A drone's folding propeller has two blades held between a lower plate and this upper one. Datum: the rotor's axis and the cover's underside; mm.

- Blade pins at x ±22; each ends in a 5.94 pilot, 2.8 long, which the cover must locate closely. An M4 button screw, head 7.6, goes into each pin from above.
- Four M3 screws on a 25 circle, at 45°, pass through to the motor; spacers 5 across stand under the cover there.
- Blade washers, 16 across, rub on its underside around the pins.
- At 6,500 rpm each blade pulls outward with 2.1 kN, of which the cover takes 1.13 kN at each pin.
- It spins, so it must balance.
- Outdoors and wet; 8,000 a year.

The cover is a tie between two pins, so a flat plate is enough. I stamp it from 3 mm 6061-T6 and anodise it, which also gives the washers a hard face.

The outline is a rounded diamond, 62 × 36 mm, the same on both sides of the axis for balance. Around each pin it is 18 mm wide. That is the weakest section: 1,130 / ((18 − 6) × 3) = 31 MPa. The pilot bears on the hole with 1,130 / (6 × 2.8) = 67 MPa. Both are far below the alloy's yield of about 270 MPa.

The outline, the four 3.4 mm screw holes and a 10 mm hole in the middle are punched. The two pin holes are drilled and reamed to 6 mm afterwards, because a punched edge would let the pilots work loose and the blades shift.

The part in CadQuery (millimetres):

```python
"""Hub cover."""

import cadquery as cq

BLADE_PIVOT = 22
PIVOT_PILOT = 6
HUB_COVER_T = 3
HUB_SCREW_R = 12.5
HUB_CORNERS = [(44, 0), (0, 20), (-44, 0), (0, -20)]
HUB_END_R, HUB_SIDE_R = 9, 18  # corner radii on x and on y
CLEAR = {3: 3.4, 4: 4.5, 5: 5.5, 6: 6.6}

PIVOTS = [(sx * BLADE_PIVOT, 0) for sx in (1, -1)]

hub_flat = (
    cq.Sketch()
    .polygon([*HUB_CORNERS, HUB_CORNERS[0]])
    .vertices("<X or >X")
    .fillet(HUB_END_R)
    .reset()
    .vertices("<Y or >Y")
    .fillet(HUB_SIDE_R)
    .reset()
)

cover = (
    cq.Workplane("XY")
    .placeSketch(hub_flat)
    .extrude(HUB_COVER_T)
    .faces(">Z")
    .workplane(origin=(0, 0, HUB_COVER_T))
    .hole(10)
    .polarArray(HUB_SCREW_R, 45, 360, 4)
    .hole(CLEAR[3])
    .pushPoints(PIVOTS)
    .hole(PIVOT_PILOT)
)

result = cover
```
